Four posts hold the roof of a racing quadcopter 25 mm above its deck. An M3 screw enters each from below by 5 mm, and another from above by 4.5 or 6 mm, depending on the corner. Both plates have 3.2 mm holes, and a tightened screw clamps with about 1,000 N. Soft mounts for camera and antenna are pushed over the posts and grip them. Motor wires pass close by, so post and mount together must stay within 8 mm across. The posts see rain, grass and crashes, and every gram counts. 6,000 are needed a year.

A plain round post suits the soft mounts, which can be slid on and turned. I turn it from 5 mm 6061-T6 bar and anodise it. That leaves 1.5 mm all round for a mount's wall.

The ends set the least diameter. With a 0.1 mm chamfer and a 3.2 mm hole in the plate, each end bears on π/4 x (4.8² - 3.2²) = 10 mm². A clamp of 1,000 N presses there with 100 MPa, well under the alloy's yield of about 275.

Both ends are tapped M3 to 7 mm, which leaves at least 1 mm beyond the longest screw. The drill goes 9.5 mm deep to give the tap room, and about 4.5 mm of solid metal remains in the middle. The two ends are alike, so the post fits either way up.

The model, in CadQuery:

```python
"""Standoff."""

from math import radians, tan
import cadquery as cq

POST_H = 25
M3_CORE = 2.5
POST_D, POST_THREAD, POST_DRILL, POST_CHAMFER = 5, 7, 9.5, 0.1


def drilled(d, depth):
    """A blind hole up from the base, with the M3 thread and the drill's point."""
    return (
        cq.Workplane("XZ")
        .polyline([
            (0, 0),
            (3 / 2, 0),
            (3 / 2, POST_THREAD),
            (d / 2, POST_THREAD),
            (d / 2, depth),
            (0, depth + d / 2 / tan(radians(59))),
        ])
        .close()
        .revolve(360, (0, 0), (0, 1))
    )


hole = drilled(M3_CORE, POST_DRILL)

post = (
    cq.Workplane("XY")
    .circle(POST_D / 2)
    .extrude(POST_H)
    .edges("%CIRCLE")
    .chamfer(POST_CHAMFER)
    .cut(hole)
    .cut(hole.rotate((0, 0, POST_H / 2), (1, 0, POST_H / 2), 180))
)

result = post
```
